A sensor deck runs the length of a small vehicle, and at each end one of these holds it up from the steel frame. Measure y outward from the deck's middle and z from the frame's top. The frame offers two M6 threads at x = ±84, y = 644 mm. The deck is 240 mm wide, ends at y = 608 mm, has its underside at z = 356 mm, and is screwed down from above through 6.6 mm holes at x = ±80, y = 589 mm. Nothing may reach beyond y = 675 mm. Besides about 15 N of deck and antenna, it must stand a sideways push of 200 N at deck height. Low mass counts; 120 a year, used outdoors.

The push comes from the side, so a sheet standing across the vehicle takes it in its own plane. I fold one piece from 3.04 mm 5052, 240 mm wide like the deck, with a 33 mm flange turned inward at top and foot. The foot's screws lie 55 mm further out than the deck's, so the face leans by 9 degrees.

The push lifts one foot screw with 200 × 354 / 168 = 421 N. Some 20 mm from the bend, and with 60 mm of flange sharing it, that is about 91 MPa against a yield of 190.

The face has strength to spare. Twenty-three 28 mm holes and two 134 × 26 mm slots take out about 170 g and leave webs of at least 8.5 mm. The top flange has 8.7 mm holes for clinch nuts, so the deck's screws need no spanner below.

The model, in build123d:

```python
"""End panel."""

from functools import cache
from build123d import *

LENGTH = 1620
NOSE_Y = -730
TAIL_Y = NOSE_Y + LENGTH  # the tail's place along the vehicle
T_SHEET = 3.04
CLEAR = {3: 3.4, 4: 4.5, 5: 5.5, 6: 6.6, 8: 9, 12: 12.2}
CLINCH = {4: (5.4, 7.9, 2), 6: (8.7, 11, 4)}  # hole, body, height
FRAME_TOP = 275
TOP_RAIL_X = 84
BAR_SETBACK = 27
BAR_SCREW = 31
BAR_SCREW_Y = (NOSE_Y + BAR_SETBACK + BAR_SCREW, TAIL_Y - BAR_SETBACK - BAR_SCREW)
RACK_Y, DECK_Z, DECK_W, DECK_HALF = -28, 634, 240, 608
SHELF_TOP = DECK_Z - T_SHEET
BEND_R, FLANGE = 3.2, 33
VENT_D = 28
ROW_PITCH = 40.5
END_FOOT, END_ROWS, END_PITCH, END_FIRST_ROW = 665, (5, 4, 5, 4, 5), 36.5, 97.5
END_SLOT = (134, 26)
END_SCREW = RACK_Y - BAR_SCREW_Y[0]
DECK_SCREW = (80, DECK_HALF - 19)
X = (1, 0, 0)


def outline(points):
    """A face through (u, v) or (u, v, corner radius)."""
    with BuildSketch(mode=Mode.PRIVATE) as face:
        Polygon(*(p[:2] for p in points), align=None)
        for u, v, r in (p for p in points if len(p) > 2):
            fillet(face.vertices().sort_by_distance((u, v, 0))[0], r)
    return face.sketch_local


def folded(line, t, r=None):
    """The section of sheet t thick, folded along a centre line of (u, v) or (u, v, inside radius)."""
    sides = {1: [], -1: []}
    ways = [(Vector(b[:2]) - Vector(a[:2])).normalized() for a, b in zip(line, line[1:])]
    for p, a, b in zip(line, [ways[0], *ways], [*ways, ways[-1]]):
        out, turn = Vector(-a.Y - b.Y, a.X + b.X) * (t / 2 / (1 + a.dot(b))), a.cross(b).Z
        inside = p[2] if len(p) > 2 else r or t
        for s, side in sides.items():
            side.append((p[0] + s * out.X, p[1] + s * out.Y, *([inside + t * (s * turn < 0)] if abs(turn) > 1e-6 else [])))
    return outline(sides[1] + sides[-1][::-1])


def drill(places, d, depth, plane=Plane.XY):
    """Holes at (u, v) of a plane, depth to each side of it."""
    with Locations(*(plane * Pos(*p) for p in places)):
        Cylinder(d / 2, 2 * depth, mode=Mode.SUBTRACT)


def slope(top, foot, across):
    """The mid-plane of a leaning panel: its x runs across, its y down the slope from the top corner."""
    down = (Vector(foot) - Vector(top)).normalized()
    return Plane(origin=top, x_dir=across, z_dir=Vector(across).cross(down))


def vents(rows, first, pitch):
    return [((k - (n - 1) / 2) * pitch, first + row * ROW_PITCH) for row, n in enumerate(rows) for k in range(n)]


def mirrored(points):
    return [*points, *((-p[0], *p[1:]) for p in points[::-1])]


@cache
def make_end_panel():
    """Drawn as the rear one, with y from the rack's middle and z from the frame's top."""
    t = T_SHEET
    top, foot = (DECK_HALF, SHELF_TOP - FRAME_TOP - t / 2), (END_FOOT, t / 2)
    face = slope((0, *top), (0, *foot), X)
    with BuildPart() as panel:
        with BuildSketch(Plane.YZ):
            add(folded([(top[0] - FLANGE, top[1]), top, foot, (foot[0] - FLANGE, foot[1])], t, BEND_R))
        extrude(amount=DECK_W / 2, both=True)
        drill(vents(END_ROWS, END_FIRST_ROW, END_PITCH), VENT_D, t, face)
        with BuildSketch(face):
            with Locations((0, END_FIRST_ROW - ROW_PITCH), (0, END_FIRST_ROW + len(END_ROWS) * ROW_PITCH)):
                RectangleRounded(*END_SLOT, 10)
        extrude(amount=t, both=True, mode=Mode.SUBTRACT)
        drill(mirrored([(TOP_RAIL_X, END_SCREW)]), CLEAR[6], 2 * t)
        drill(mirrored([DECK_SCREW]), CLINCH[6][0], t, Plane.XY.offset(top[1]))
    return panel.part


result = make_end_panel()
```
